Between the cheeks of a sawing robot's forked wrist, one housing swings ±120° and carries the tool's roll drive, with peaks of 7 kN m about the bend axis and 3.5 kN m about the roll axis, in water and slurry; 20 are needed a year. From the crossing of these axes, the bend reducer (236 mm body, 24 M10 on 264 mm) seats 125 mm to one side, and the roll reducer (200 mm body, 28 M8 on 228 mm) 220 mm ahead. Opposite the bend reducer, a bearing trunnion (84 mm spigot, six M6 on 101 mm) enters with a 79 mm mitre gear on its shaft; a bearing holder with a 150 mm spigot (four M6 on 126 mm) sits 158 mm ahead, the fork's belt case starts at 112 mm on the trunnion side, and the fork's nose lies 150 mm behind. For zeroing the bend, an ear beside the belt case, with its underside also at 112 mm, reaches out to 145 mm from the bend axis; 132 mm out it holds a sprung pin, whose tip stands at 106 mm over a notch in the housing. The roll axis's gauge bar sits on the housing, 128 mm to the trunnion side, with two M6 at 166 and 190 mm ahead.

The load turns a corner here, from a flange on the side to a flange in front. A ductile iron sand casting lets one skin fan round from one to the other, and its core leaves a room for the gears and their oil.

The three seats are machined in three set-ups. The trunnion's face lies at 106 mm, so the housing clears the belt case by 6 mm. Farther forward the casting rises toward the roll reducer's flange. Left raw, it would pass the ear by about 2.5 mm and the tip of the zeroing pin by only 0.7 mm as the wrist bends through 60°, which is less than a sand casting can stray. The lug that bears the notch stands 2 mm under the pin, and left raw it could stray as far as that too. So both are milled down to 104 mm in the trunnion's set-up, the front between 125 and 150 mm radius and the lug over its whole top, for which it is cast 4 mm higher. That leaves 2 mm under the pin and 8 mm under the ear. At the rear it stays within a 146 mm radius, 4 mm from the fork's nose. The 84 mm trunnion bore lets the 79 mm gear pass, so shaft and gear go in as a finished unit.

Four 12 mm oil ways run on through the bearing holder's flange, and the roll reducer shares the housing's oil. Fill and drain plugs sit in the flank and heel, where a bent wrist leaves them open. Two further plugs close the holes by which the casting is held on the mill.

The model, in FreeCAD:

```python
"""Swing housing. The bend axis, A5, runs along y and the roll axis, A6, along x; they cross at the origin, and the trunnion lies toward +y."""

import math
import FreeCAD as App
import Part
from FreeCAD import Vector

X, Y, Z = Vector(1, 0, 0), Vector(0, 1, 0), Vector(0, 0, 1)
FLANGE_X = 290
STOCK = 4  # machining stock on castings
PITCH = {3: 0.5, 4: 0.7, 5: 0.8, 6: 1, 8: 1.25, 10: 1.5, 12: 1.75, 16: 2, 20: 2.5, 24: 3}
R5 = {"flange": 290, "body": 236, "step": 18, "thick": 22, "case_circle": 264, "case_count": 24, "case_screw": 10}
R6 = {"flange": 250, "body": 200, "step": 21, "thick": 20, "case_circle": 228, "case_count": 28, "case_screw": 8}
GAUGE_REACH = {"A5": 20, "A6": 20}  # from a zeroing cartridge's seat to the tip of its pin
GAUGE_GAP, GAUGE_BAR, GAUGE_BAR_SCREWS, GAUGE_BAR_SEAT = 2, (132, 20, 12), [(0, 0), (-24, 0)], 86
A5_FACE_Y = -165
SWING_TOP = 106
BEVEL_BORE = 84
SWING = [  # sections that fan from the A5 reducer's flange round to the A6 reducer's: x and y at the throat and at the heel, half width, fullness toward the throat and the heel
    (145, -129, -145, -129, 145, 0, 0), (145, -112, -145, -85, 145, 0, 0), (145, -104, -134, -10, 137, 0.05, 0), (146, -99, -126, 70, 128, 0.08, 0.08), (149, -96, -92, 112, 123, 0.08, 0.3),
    (153, -96, -10, 118, 116, 0.05, 0.6), (159, -99, 70, 116, 106, 0.05, 0.45), (169, -107, 135, 108, 107, 0.03, 0.12), (190, -123, 186, 123, 123, 0, 0), (224, -124, 224, 124, 124, 0, 0)]
FLANGE_D = 236
FLANGE_T = 29
CENTRE = [(0, 0)]


def polar(r, angle, about=(0, 0)):
    return about[0] + r * math.cos(math.radians(angle)), about[1] + r * math.sin(math.radians(angle))


def circle_of(d, count, start=None):
    return [polar(d / 2, (180 / count if start is None else start) + 360 * k / count) for k in range(count)]


def pear(a, d_a, b, d_b, origin):
    """Two circles in line along -z, a before b, and their tangents."""
    def arc(d, centre, angles):
        return [origin + Vector(v, 0, -u) for u, v in (polar(d / 2, t, (centre, 0)) for t in angles)]

    angle = 90 + math.degrees(math.asin((d_b - d_a) / 2 / (b - a)))
    front = arc(d_b, b, (-angle, 0, angle))
    rear = arc(d_a, a, (angle, 180, -angle))
    return Part.Face(Part.Wire([Part.Arc(*front).toShape(), Part.makeLine(front[2], rear[0]),
                                Part.Arc(*rear).toShape(), Part.makeLine(rear[2], front[0])]))


def rounded(width, depth, radius, centre):
    """A rectangle with round corners, square to y."""
    arcs = []
    for k, (sx, sz) in enumerate([(1, 1), (-1, 1), (-1, -1), (1, -1)]):
        about = (sx * (width / 2 - radius), sz * (depth / 2 - radius))
        arcs.append([centre + Vector(u, 0, v) for u, v in (polar(radius, 90 * k + t, about) for t in (0, 45, 90))])
    edges = []
    for arc, after in zip(arcs, arcs[1:] + arcs[:1]):
        edges += [Part.Arc(*arc).toShape(), Part.makeLine(arc[2], after[0])]
    return Part.Wire(edges)


def turned(profile, base, axis):
    """A profile of (radius, height) turned about an axis along x or y; a third figure at a corner is its radius."""
    points = [base + Z * p[0] + axis * p[1] for p in profile]
    corners = []
    for p, a, b, c in zip(profile, points[-1:] + points[:-1], points, points[1:] + points[:1]):
        if len(p) > 2:
            u, v = (a - b).normalize(), (c - b).normalize()
            half = u.getAngle(v) / 2
            reach = p[2] / math.tan(half)
            corners.append([b + u * reach, b + (u + v).normalize() * (p[2] / math.sin(half) - p[2]), b + v * reach])
        else:
            corners.append([b])
    edges = []
    for corner, after in zip(corners, corners[1:] + corners[:1]):
        if len(corner) > 1:
            edges.append(Part.Arc(*corner).toShape())
        edges.append(Part.makeLine(corner[-1], after[0]))
    return Part.Face(Part.Wire(edges)).revolve(base, axis, 360)


def places(points, face, axis):
    across = Y if abs(axis.x) > 0.99 else X
    return [face + across * a + Z * b for a, b in points]


def drilled(points, d, depth, face, axis):
    return [Part.makeCylinder(d / 2, depth + 0.5, p + axis * 0.5, axis * -1) for p in places(points, face, axis)]


def tapped(points, d, depth, face, axis):
    """Tapped holes. Threads are drawn at their major diameter."""
    r, core, end = d / 2, (d - PITCH[d]) / 2, depth + 3 * PITCH[d]
    profile = [(0, -end), (core, -end), (core, -depth), (r, -depth), (r, 0.5), (0, 0.5)]
    return [turned(profile, p, axis) for p in places(points, face, axis)]


def bore(mouth, axis, d, depth):
    """A fitting bore with a lead-in, measured down from its mouth."""
    r = d / 2
    return turned([(0, -depth), (r, -depth), (r, -1), (r + 1.5, 0.5), (0, 0.5)], mouth, axis)


ROUND_QUARTER = [(1, 0), (1, 0.33), (0.866, 0.632), (0.632, 0.866), (0.33, 1), (0, 1)]
SQUARE_QUARTER = [(1, 0), (1, 0.8), (1, 1), (1, 1), (0.9, 1), (0, 1)]
DRAFT = 3


def quarter(middle, along, half, high, full):
    """A quarter of a section, from its parting line to its crown. full: 0 an ellipse, 1 nearly square."""
    lean = math.copysign(math.tan(math.radians(DRAFT)) * high * min(1, 3 * full), half)
    shape = [(a + (c - a) * full, b + (d - b) * full) for (a, b), (c, d) in zip(ROUND_QUARTER, SQUARE_QUARTER)]
    curve = Part.BezierCurve()
    curve.setPoles([middle + along * (u * (half - lean * v)) + Z * (v * high) for u, v in shape])
    return curve.toShape()


def evenly(rows, count=14):
    """Rows at even steps, on curves through the given ones that never overshoot them."""
    steps = [math.hypot(b[0] - a[0], max(abs(v - u) for u, v in zip(a[1:], b[1:]))) for a, b in zip(rows, rows[1:])]
    rates = [[(v - u) / h for u, v in zip(a, b)] for a, b, h in zip(rows, rows[1:], steps)]
    slopes = [rates[0], *([2 * p * q / (p + q) if p * q > 0 else 0 for p, q in zip(a, b)] for a, b in zip(rates, rates[1:])), rates[-1]]
    out = []
    for i in range(count):
        s, k = i * sum(steps) / (count - 1), 0
        while k < len(steps) - 1 and s > steps[k]:
            s, k = s - steps[k], k + 1
        t, h = s / steps[k], steps[k]
        out.append([(1 + 2 * t) * (1 - t) ** 2 * a + t * (1 - t) ** 2 * h * p + t * t * (3 - 2 * t) * b + t * t * (t - 1) * h * q
                    for a, b, p, q in zip(rows[k], rows[k + 1], slopes[k], slopes[k + 1])])
    return out


A5_GAUGE_X, A5_GAUGE_Z = polar(132, -60)
A5_NOTCH = Vector(A5_GAUGE_X, SWING_TOP - GAUGE_GAP, A5_GAUGE_Z)
PIN_TRACK = (250, 300)  # between these diameters the front is milled level with the notch, to pass under the zeroing pin and its ear
LUG_LENGTH = 55  # of the notch's lug, between the centres of its ends
HOLDER_X = (158, 166)  # flange of the A6 bearing holder
TRUNNION_SCREWS, HOLDER_SCREWS = circle_of(101, 6), circle_of(126, 4)
OIL_WAYS, OIL_WAY_D = circle_of(120, 4, 0), 12  # through holder and housing, so that the A6 reducer shares the swing housing's oil and plugs
SWING_FRONT, SWING_UNDER = FLANGE_X - FLANGE_T - R6["step"] - R6["thick"], A5_FACE_Y + R5["step"] + R5["thick"]
FRONT_FACE, UNDER_FACE = X * SWING_FRONT, Y * SWING_UNDER
SWING_CROWN = Y * SWING_TOP
HOLDER_FACE = X * HOLDER_X[0]
A6_NOTCH_X = -14
A6_GAUGE_PAD = Vector(FLANGE_X + A6_NOTCH_X - GAUGE_BAR_SEAT, FLANGE_D / 2 + GAUGE_GAP + GAUGE_REACH["A6"] - GAUGE_BAR[2], 0)


def swing_housing_outside():
    sections = []
    for x0, y0, x1, y1, half, full_throat, full_heel in evenly(SWING, 22):
        throat, heel = Vector(x0, y0, 0), Vector(x1, y1, 0)
        middle, along, reach = (throat + heel) * 0.5, (heel - throat).normalize(), (heel - throat).Length / 2
        sections.append(Part.Wire([quarter(middle, along, s * reach, z, full) for s, full in ((1, full_heel), (-1, full_throat)) for z in (half, -half)]))
    body = Part.makeLoft(sections, True, False, False, 8)
    body = body.fuse(Part.makeCylinder(R5["flange"] / 2 + 1, STOCK + 8, Y * (SWING_UNDER - STOCK), Y))
    lug = pear(-LUG_LENGTH, 44, 0, 22, A5_NOTCH + Y * STOCK).extrude(Y * -(22 + STOCK))
    body = body.fuse(lug)

    # the crown, the lug's seat and the pin track are milled to one level
    crown = turned([(0, SWING_TOP - 2), (135, SWING_TOP - 2, 60), (200, SWING_TOP + 34), (0, SWING_TOP + 34)], Vector(0, 0, 0), Y)
    lug_seat = pear(-LUG_LENGTH, 45, 0, 45, A5_NOTCH).extrude(Y * (STOCK + 2))  # just clears the trunnion's boss
    level = Y * A5_NOTCH.y
    track = Part.makeCylinder(PIN_TRACK[1] / 2, 12, level, Y).cut(Part.makeCylinder(PIN_TRACK[0] / 2, 12, level, Y))
    body = body.cut(crown.fuse(lug_seat).fuse(track).removeSplitter())

    boss_height = 6 + STOCK
    body = body.fuse(Part.makeCone(67, 67 - boss_height * math.tan(math.radians(20)), boss_height, SWING_CROWN - Y * 6, Y))
    pad_top = A6_GAUGE_PAD + X * (GAUGE_BAR_SCREWS[1][0] / 2)
    spread = 28 * math.tan(math.radians(DRAFT))
    pad = Part.makeLoft([rounded(44, 22, 6, pad_top), rounded(44 + 2 * spread, 22 + 2 * spread, 6 + spread, pad_top - Y * 28)], True, True)
    return body.fuse(pad)


def swing_housing_room():
    r = R5["body"] / 2
    return [
        turned([(0, SWING_UNDER - 15), (r - STOCK, SWING_UNDER - 15), (r - STOCK, SWING_UNDER + 26), (r + 4, SWING_UNDER + 34), (r + 4, SWING_UNDER + 68), (r - 12, 10), (r - 16, SWING_TOP - 24, 45),
                (BEVEL_BORE / 2 - STOCK, SWING_TOP - 24), (BEVEL_BORE / 2 - STOCK, SWING_TOP + 15), (0, SWING_TOP + 15)], Vector(0, 0, 0), Y),
        turned([(0, 60), (70, 60), (70, 114, 10), (46, 134, 10), (46, HOLDER_X[0] + STOCK), (71, HOLDER_X[0] + STOCK), (71, SWING_FRONT - 44), (R6["body"] / 2 - STOCK, SWING_FRONT - 44),
                (R6["body"] / 2 - STOCK, SWING_FRONT + 15), (0, SWING_FRONT + 15)], Vector(0, 0, 0), X)]


housing = swing_housing_outside()
for room in swing_housing_room():
    housing = housing.cut(room)

seats = [
    Part.makeCylinder(296 / 2, STOCK + 2, UNDER_FACE, Y * -1),
    bore(UNDER_FACE, Y * -1, R5["body"], 30),
    Part.makeCylinder(136 / 2, STOCK + 2, SWING_CROWN, Y),
    bore(SWING_CROWN, Y, BEVEL_BORE, 26),
    Part.makeCylinder(R6["flange"] / 2 + 10, STOCK + 2, FRONT_FACE, X),
    bore(FRONT_FACE, X, R6["body"], 48),
    bore(X * (SWING_FRONT - 48), X, 150, SWING_FRONT - 48 - HOLDER_X[0])]
for seat in seats:
    housing = housing.cut(seat)

holes = drilled([(-80, 0), (80, 0)], 16, 32, Y * (SWING_TOP - 2), Y)  # close the holes by which the casting is held on the mill
holes += tapped(circle_of(R5["case_circle"], R5["case_count"]), R5["case_screw"], 20, UNDER_FACE, Y * -1)
holes += drilled(TRUNNION_SCREWS, 6, 24, SWING_CROWN, Y)
holes += tapped(circle_of(R6["case_circle"], R6["case_count"]), R6["case_screw"], 18, FRONT_FACE, X)
holes += tapped(HOLDER_SCREWS, 6, 12, HOLDER_FACE, X)
holes += drilled(OIL_WAYS, OIL_WAY_D, 48, HOLDER_FACE, X)
holes += tapped(GAUGE_BAR_SCREWS, 6, 15, A6_GAUGE_PAD, Y)
holes.append(turned([(0, -0.5 - 0.3 * 6), (3, -0.5), (3, 1), (0, 1)], A5_NOTCH, Y))
for angle, reach in ((0, 138), (75, 143)):  # drain and fill, open between the cheeks with A5 bent
    way = (App.Rotation(Y, angle) * App.Rotation(X, 12)).multVec(Vector(0, 0, -1))
    holes += drilled(CENTRE, 16, 24, Vector(0, -74, 0) + way * reach, way)
housing = housing.cut(holes)

result = housing
Part.show(result)
```
